Each aircraft has one of these, 60 a year: the outboard half of the right tail fin's shell. Take the rear end of the 30 mm tail tube, on its axis, as the datum. The tube enters from the front, and the inboard half meets this one on the fin's middle plane. Two bosses of 15 mm diameter, which take the stabiliser's screws, stand out through the skin on the tube's axis, 45 and 193 mm aft. The rudder's hinge line is 231 mm aft; the rudder is 274 mm long, starts 53 mm above the axis and has an 82 mm chord. The fin may reach 400 mm above the axis. It flies at 100 km/h, in rain and sun.

ABS sheet is formed in a hollow tool and trimmed on a router. The half is only about 17 mm deep and opens toward the middle plane, so it releases without undercuts. The wall is 1.05 mm. The outside is painted, because sunlight turns bare ABS brittle.

In front the shell narrows toward the tail tube, which it laps for 101 mm. Over the foremost 46 mm it is a half-round that follows the tube within about 0.6 mm, and this is the glue joint. Farther aft its crown and keel draw away from the tube. Behind, it rises to 370 mm above the axis and surrounds the rudder on three sides. The rudder's opening is 277 mm high, 1.5 mm clear at each end, and starts 1 mm ahead of the hinge line.

The holes for the bosses are 15.8 mm. The screws therefore clamp on the bosses, and the thin skin isn't squeezed.

Under the rudder the fin's two halves leave a slot up to 13 mm wide that is open upward, so rain runs in. Without a drain, over 0.1 kg of it would gather at the keel. The lower edge therefore has a half-round notch of 3 mm radius at its lowest point, 105 mm aft of the datum. The inboard half's designer is asked for the same notch, and the two together leave an opening about 5 mm across, which must be kept free of glue.

CAD program (CadQuery, mm):

```python
"""Right fin outer skin. x points aft, y outboard and z up; the tail tube's rear end, on its axis, is at x = 1205, y = 0, z = 397."""

import math
import cadquery as cq

BOOM_Z = 397
SKIN = {"fin": 1.05}
RIM = 0.09                      # each half of a shell stops this short of the parting, for the glue
FIN = [(1020, 16.6, 380.4, 413.6, 2, 2), (1150, 16.6, 380.4, 413.6, 2, 2), (1185, 16.8, 379, 421, 2, 2), (1210, 17, 365, 443, 2, 2), (1236, 17, 342, 503, 2.1, 2.2),
       (1270, 16.8, 327, 588, 2.3, 2.5), (1310, 16, 326, 688, 2.6, 2.8), (1338, 15, 330, 755, 2.8, 3), (1358, 14, 333, 767, 2.8, 3.5), (1400, 11, 342, 767, 3, 6),
       (1436, 7.5, 351, 767, 3.2, 10), (1480, 4.2, 364, 766, 4, 16), (1528, 1.5, 381, 765, 5, 22)]
FIN_NOSE = 1104
FIN_END = 1518
STAB_TUBE_X = (1250, 1398)
FIN_DRAIN = (6, 1310, 326)      # diameter, x and z: a notch at the keel's lowest point
RUDDER_Z = (450, 724)
SURFACES = {"rudder": (82, RUDDER_Z[1] - RUDDER_Z[0], 25, (-105, 105))}
HINGE_GAP = 1


def steady(rows, step):
    """Rows at even steps, on curves that pass through the given ones and never overshoot them."""
    runs = [math.hypot(b[0] - a[0], max(abs(v - u) for u, v in zip(a[1:4], b[1:4]))) for a, b in zip(rows, rows[1:])]
    rates = [[(v - u) / h for u, v in zip(a, b)] for a, b, h in zip(rows, rows[1:], runs)]
    slopes = [rates[0], *([2 * p * q / (p + q) if p * q > 0 else 0 for p, q in zip(a, b)] for a, b in zip(rates, rates[1:])), rates[-1]]
    out, count = [], round(sum(runs) / step)
    for i in range(count + 1):
        s, k = i * sum(runs) / count, 0
        while k < len(runs) - 1 and s > runs[k]:
            s, k = s - runs[k], k + 1
        t, h = s / runs[k], runs[k]
        out.append([(1 + 2 * t) * (1 - t) ** 2 * a + t * (1 - t) ** 2 * h * p + t * t * (3 - 2 * t) * b + t * t * (t - 1) * h * q
                    for a, b, p, q in zip(rows[k], rows[k + 1], slopes[k], slopes[k + 1])])
    return out


def inset(grid, wall, up):
    """The same grid of points, moved inward square to the surface. The first and last rows stay flat."""
    def across(line, k):
        return line[min(k + 1, len(line) - 1)] - line[max(k - 1, 0)]
    normals = [[across(row, k).cross(across([r[k] for r in grid], i)).normalized() for k in range(len(row))] for i, row in enumerate(grid)]
    way = math.copysign(wall, normals[len(grid) // 2][len(grid[0]) // 2].dot(up))
    moved = [[p - n * way for p, n in zip(*pair)] for pair in zip(grid, normals)]
    for i in (0, -1):
        x = sum(p.x for p in moved[i]) / len(moved[i])
        moved[i] = [cq.Vector(x, p.y, p.z) for p in moved[i]]
    return moved


def lofted(grid, down):
    """A solid under a grid of points: each row is a spline, closed beyond the parting."""
    wires = []
    for row in grid:
        curve = cq.Edge.makeSpline(row, parameters=list(range(len(row))))
        closing = cq.Wire.makePolygon([row[-1], row[-1] + down, row[0] + down, row[0]])
        wires.append(cq.Wire.assembleEdges([curve, *closing.Edges()]))
    return cq.Solid.makeLoft(wires)


def flank(wide, u, full):
    """Half the width of a fin at share u of the way from its widest line to its keel or crown."""
    return (wide + 1.5) * math.sqrt(1 - u ** full) - 1.5


def fin_row(x, wide, bottom, top, *full):
    heights = [(top + bottom) / 2 - (top - bottom) / 2 * math.cos(k * math.pi / 26) for k in range(27)]
    return [cq.Vector(x, flank(wide, min((z - BOOM_Z) / ((top if z > BOOM_Z else bottom) - BOOM_Z), 1), full[z > BOOM_Z]), z) for z in heights]


def side_body(wall=0):
    """The half of a fin on the +y side of its middle plane; with a wall, the room inside it."""
    grid = [fin_row(*row) for row in steady(FIN, 24)]
    return lofted(inset(grid, wall, cq.Vector(0, 1, 0)) if wall else grid, cq.Vector(0, -6 if wall else -4, 0))


def fin_cuts():
    """What is routed out of the right fin's outer skin, in x and z."""
    x0, x1 = FIN_END - SURFACES["rudder"][0] - HINGE_GAP, FIN_END + 20
    z0, z1 = RUDDER_Z[0] - 1.5, RUDDER_Z[1] + 1.5
    rudder = (
        cq.Workplane("XY", origin=(x0, -1, z0))
        .box(x1 - x0, 31, z1 - z0, centered=False)
        .edges("|Y").fillet(2)
    )
    holes = (
        cq.Workplane("XZ", origin=(0, 30, 0))
        .pushPoints([(x, BOOM_Z) for x in STAB_TUBE_X]).circle(15.8 / 2)
        .moveTo(*FIN_DRAIN[1:]).circle(FIN_DRAIN[0] / 2)
        .extrude(31)
    )
    return rudder, holes


def make_right_fin_outer_skin():
    """The half on the +y side of a fin's middle plane."""
    limits = cq.Workplane("XY", origin=(FIN_NOSE, RIM, 0)).box(FIN_END - FIN_NOSE, 60 - RIM, 1000, centered=False)
    skin = cq.Workplane(obj=side_body()).intersect(limits).cut(cq.Workplane(obj=side_body(SKIN["fin"])))
    for tool in fin_cuts():
        skin = skin.cut(tool)
    return skin


result = make_right_fin_outer_skin()
```
